- Three jobs at the bend joint of a robot's wrist: centre the reducer's output in the fork's cheek, hold the outer bearing of the reducer's input gear, and shut the grease in.
- Datum: the face where output and cheek meet, outward positive.
- Reducer output: recess 110 in diameter, 6 deep.
- Cheek: bore of 110 from 0 to 21, then a counterbore of 170 to the outer face at 33. Sixteen M10 screws with 20 mm washers stand in the counterbore on a 143 circle.
- Input gear: journal of 15, ending at 5, at up to 3,000 rpm. It runs in a 15 × 35 × 11 ball bearing.
- The screws carry the joint's torque; the cap sees only the bearing's load and warm grease.
- Fitters must be able to draw it out from outside.
- Needed: 2,000 a year.

All three jobs lie on one axis, so one turned plug of 6061-T6 does them. Bearing seat and spigot are turned in one setting, and so stay concentric.

The inner end is a spigot of 109.95 that slides into the reducer's recess and the start of the cheek's bore. From 2 mm on, the diameter grows to 110.10. This presses into the rest of the bore, some 18 mm behind its lead-in, which holds the cap and keeps the grease in without screws.

The bearing's seat is 11 deep, from −6 to 5. Behind it a relief of 30 in diameter and 2 deep keeps the turning inner ring and the journal off the floor.

The cap ends flush with the cheek at 33. At a radius of 55 it leaves 6.5 mm to the washers. Two M6 threads on a 92 circle take a puller. They are blind, so the grease room stays closed.

The part in build123d (millimetres):

```python
"""A5 cap. Centres the A5 reducer in the fork's cheek, and holds the bearing of its input gear.

z looks outward; the face where output and cheek meet, the brief's datum, lies at z = 120.
"""

from collections import namedtuple
from math import acos, cos, radians, sin, tan
from build123d import *

LEAD = 1  # lead-in of spigots and their bores
EDGE = 0.5  # lead-in of shafts and bearing seats
PLAY = 0.05  # comes off a spigot or a running shaft
PRESS = 0.02  # goes on a pressed shaft; comes off a ball bearing's housing, N7, and off a hub that shares a bearing's seat
POINT = 140  # drill point
Holes = namedtuple("Holes", "place points d depth tapped fine", defaults=[False, 0])  # they run along -z of their place; fine: a fine thread's pitch
PITCH = {3: 0.5, 4: 0.7, 5: 0.8, 6: 1, 8: 1.25, 10: 1.5, 12: 1.75, 16: 2, 20: 2.5}


def polar(r, angle):
    return r * cos(radians(angle)), r * sin(radians(angle))


def spaced(count, first=0):
    return tuple(first + 360 * k / count for k in range(count))


def mirrored(*angles):
    return (*angles, *(-a for a in angles[::-1]))


def circle(d, angles):
    return tuple(polar(d / 2, a) for a in angles)


Reducer = namedtuple("Reducer", "name ratio kg flange_d flange_t body_d back nose out_d out_z case_screw case_points out_screw out_points input_d pilot_d")
A5_GEAR = Reducer("cycloidal reducer 1200 N m, 121:1", 121, 14, 221, 22, 184, 24, 56, 166, 58, 8, circle(202, mirrored(32, 64, 96, 128, 160)), 10, circle(143, spaced(16, 11.25)), 28, 110)
PILOT = 6  # depth of a wrist reducer's centring recess
Bearing = namedtuple("Bearing", "name bore outside width inner grams")
B6202 = Bearing("ball bearing 6202-2RS", 15, 35, 11, 21.4, 45)
CHEEK_Y0 = 120
CHEEK_Y1 = 153
A5_CAP_TAPS = Holes(Pos(0, 0, CHEEK_Y1), circle(92, spaced(2, 90)), 6, 12, True)  # for the puller


def outline(points):
    """A face through (x, y) or (x, y, corner radius)."""
    corners = []
    for before, here, after in zip((points[-1], *points), points, (*points[1:], points[0])):
        p = Vector(here[:2])
        if len(here) < 3 or not here[2]:
            corners.append([p])
            continue
        u, v = (Vector(before[:2]) - p).normalized(), (Vector(after[:2]) - p).normalized()
        half = acos(u.dot(v)) / 2
        corners.append([p + u * (here[2] / tan(half)), p + (u + v).normalized() * (here[2] / sin(half) - here[2]), p + v * (here[2] / tan(half))])
    edges = []
    for corner, following in zip(corners, (*corners[1:], corners[0])):
        if len(corner) == 3:
            edges.append(Edge.make_three_point_arc(*corner))
        if (corner[-1] - following[0]).length > 1e-6:
            edges.append(Edge.make_line(corner[-1], following[0]))
    face = Face(Wire(edges))
    return face if face.normal_at().Z > 0 else -face


def spin(profile, place=Location(), mode=Mode.ADD):
    """Revolves (r, z) or (r, z, corner radius) about z of a place."""
    return revolve(place * (Plane.XZ * outline(profile)), Axis(place.position, Plane(place).z_dir), mode=mode)


def bearing_seat(bearing):
    return bearing.outside - PRESS


def pitch_of(holes):
    return holes.fine or PITCH[holes.d]


def tap_drill(holes):
    return round(holes.d - pitch_of(holes) + 0.01, 1)


def pilot_depth(holes):
    """How deep the full diameter of the drill goes."""
    return holes.depth + (2.5 * pitch_of(holes) if holes.tapped else 0)


def places(holes, lift=0):
    return [holes.place * Pos(x, y, lift) for x, y in holes.points]


def drill(*patterns, through=False):
    """Cuts holes; a blind one ends in the drill's point, and a thread has its pilot under it."""
    tools = []
    for h in patterns:
        r = (tap_drill(h) if h.tapped else h.d) / 2
        end = [(0, -h.depth)] if through else [(r, -h.depth)] * h.tapped + [(r, -pilot_depth(h)), (0, -pilot_depth(h) - r / tan(radians(POINT / 2)))]
        tool = Solid.revolve(Plane.XZ * outline([(0, 1), (h.d / 2, 1), (h.d / 2, -h.depth), *end]), 360, Axis.Z)
        tools += [p * tool for p in places(h)]
    add(tools, mode=Mode.SUBTRACT)


def a5_cap_profile():
    spigot, r, z0 = (A5_GEAR.pilot_d - PLAY) / 2, A5_GEAR.pilot_d / 2 + 2.5 * PRESS, CHEEK_Y0 - PILOT
    b, floor = bearing_seat(B6202) / 2, z0 + B6202.width
    return [(0, floor + 2), (15, floor + 2), (15, floor), (b, floor), (b, z0 + EDGE), (b + EDGE, z0),
            (spigot - LEAD, z0), (spigot, z0 + LEAD), (spigot, CHEEK_Y0 + 1), (r, CHEEK_Y0 + 2), (r, CHEEK_Y1 - LEAD), (r - LEAD, CHEEK_Y1), (0, CHEEK_Y1)]


with BuildPart() as cap:
    spin(a5_cap_profile())
    drill(A5_CAP_TAPS)

result = cap.part
```
